Dross gathers on a solder nozzle and must be blown off with nitrogen between boards. Design the piece that aims the gas.

It starts from an upright M6 socket, 12 mm deep, with a lock nut; take the socket's top as datum. The nozzle's axis is 78 mm away, and its tip, 10 mm across, is 117 mm up. A gas hood surrounds the nozzle: 66 mm across up to 64 mm, then a cone that narrows to 28 mm at 107 mm. Pallets pass overhead, their undersides 115 mm up. The gas should strike just below the nozzle's tip, and the piece must clear the hood. Heat and flux vapour are constant. The fitter must be able to turn the aim. One per cell, 40 a year.

Gas has to come in over the hood's edge but from under the pallets, so the outlet must lie low and point slightly upward.

A single bent tube does it. It rises 70 mm above the socket, bends by 65° at 14 mm radius, and runs on straight for 40 mm, 25° above level. The outlet is then 34 mm from the nozzle's axis and 100 mm up. From there the jet climbs to about 113 mm at the nozzle's side, 4 mm below its tip. The tube's highest edge is at 102 mm, well under the pallets.

The tube is 304 stainless, for heat and flux, 6 mm outside with a 1.5 mm wall. That leaves metal under an M6 thread cut straight on its end, so no fitting is needed. The thread is 16 mm long: 8 mm go into the socket, and the 8 mm above it take the lock nut. The thread and lock nut let the fitter turn the aim. It is threaded while straight, then bent and passivated.

CAD program (build123d, mm):

```python
"""Cleaning jet. Stands on its thread at the origin, and points along +x and up at the nozzle's tip, from under the pallet's path."""

import math
from build123d import *

UP = Vector(0, 0, 1)
RIGHT = Vector(1, 0, 0)
BACK = Vector(0, 1, 0)


def face_at(point, normal, x=None):
    """A work plane whose z points out of a face."""
    normal = Vector(normal)
    return Plane(Vector(point), x_dir=x or (BACK if abs(normal.X) > 0.9 else RIGHT), z_dir=normal)


def level(z, normal=UP):
    """The horizontal plane at z; its x is the piece's x."""
    return face_at((0, 0, z), normal)


CLEANER_TUBE = (6, 1.5)
CLEANER_RISE = 78
CLEANER_BEND = (65, 14)
CLEANER_REACH = 40
CLEANER_THREAD = 8

(d, wall), (angle, radius) = CLEANER_TUBE, CLEANER_BEND
with BuildPart() as jet:
    with BuildLine(Plane.XZ) as path:
        stem = Line((0, -CLEANER_THREAD), (0, CLEANER_RISE - CLEANER_THREAD))
        bow = JernArc(stem @ 1, (0, 1), radius, -angle)
        PolarLine((radius - radius * math.cos(math.radians(angle)), CLEANER_RISE - CLEANER_THREAD + radius * math.sin(math.radians(angle))), CLEANER_REACH, 90 - angle)
    with BuildSketch(level(-CLEANER_THREAD)):
        Circle(d / 2)
        Circle(d / 2 - wall, mode=Mode.SUBTRACT)
    sweep(path=path.line)

result = jet.part
```
